One small piece has to serve two jobs on a mounted sprayer: it holds a lower hitch pin at the frame's side, and a support wheel's axle at the foot of a leg.

In both places it stands on the flat side of a 40 mm square tube. The pin's shoulder must end up 51.5 mm from that side, which sets the hitch's width. Pin and axle are alike at their ends: a 20 mm plain part, then an M16 thread of 18 mm that ends 40 mm behind the shoulder on the pin. The axle's 20 mm part can go in as deep as you choose.

The wheel is the harder case, 5.9 kN across the axle at 53.5 mm beyond your face. Twelve a year, in mud and spray.

A thread bends badly, so the load has to leave the pin before it gets there. The boss therefore has a plain pilot, 20.04 mm in diameter and 23 mm deep, with the M16 thread behind it. The pilot carries the bending; the thread only pulls the pin home.

The wheel decides the steel. About the pilot's middle, 5.9 kN acts at 65 mm, and the pressure at its mouth is about 230 MPa. S235 would be at its limit, so the boss is S355.

It is turned from round bar, 50 mm in diameter, which leaves 15 mm of steel round the pilot. The length is 51.5 mm, so the faced end sets the hitch's width directly. The other end is welded to the tube and stands 5 mm over its 40 mm side at both edges. One boss for both jobs means a single lathe set-up for all twelve.

The model, in build123d:

```python
"""Boss."""

from functools import cache
from build123d import *

HITCH_SPAN = 683
TUBE = 40
SPRAYER_Y = 270
BOSS_LENGTH, BOSS_PILOT = HITCH_SPAN / 2 - SPRAYER_Y - TUBE / 2, (20, 23)  # a hitch pin or a wheel's axle stands in the pilot, which takes its bending off the thread
BOSS = (0, [(50, BOSS_LENGTH)], [(0, BOSS_LENGTH - BOSS_PILOT[1]), (BOSS_PILOT[0] + 0.04, BOSS_LENGTH)])


def outline(points, radius=0, plane=Plane.XY):
    """A polygon with rounded corners."""
    with BuildSketch(plane) as s:
        Polygon(*points, align=None)
        if radius:
            fillet(s.vertices(), radius)
    face = s.sketch.face()
    return face if face.normal_at().dot(plane.z_dir) > 0 else -face


def stepped(start, outside, inside=(), edge=0.5):
    """The half section of a turned piece. outside and inside are rows (diameter, up to z); outer corners get the lead-in edge."""
    def stairs(rows):
        return [(d / 2, z) for (d, to), since in zip(rows, [start, *(z for _, z in rows)]) for z in (since, to)]
    loop, points = stairs(outside) + stairs(inside or [(0, outside[-1][1])])[::-1], []
    for a, b, c in zip(loop[-1:] + loop, loop, loop[1:] + loop[:1]):
        back, on = Vector(a) - Vector(b), Vector(c) - Vector(b)
        broken = b[0] > 0 and on.cross(back).Z > 0 and min(back.length, on.length) > 3 * edge > 0
        points += [Vector(b) + way.normalized() * edge for way in (back, on)] if broken else [Vector(b)]
    return outline(points, plane=Plane.XZ)


def bores(d, places, depth=None):
    """Holes to subtract: from each place along its own -Z, or 60 each way if no depth is given."""
    plug = Solid.make_cylinder(d / 2, depth or 120, Plane.XY.offset(-(depth or 60)))
    return [(p if isinstance(p, Location) else Pos(p)) * plug for p in places]


@cache
def make_boss():
    with BuildPart() as p:
        revolve(stepped(*BOSS), Axis.Z)
        add(bores(16, [(0, 0)]), mode=Mode.SUBTRACT)
    return p.part


result = make_boss()
```
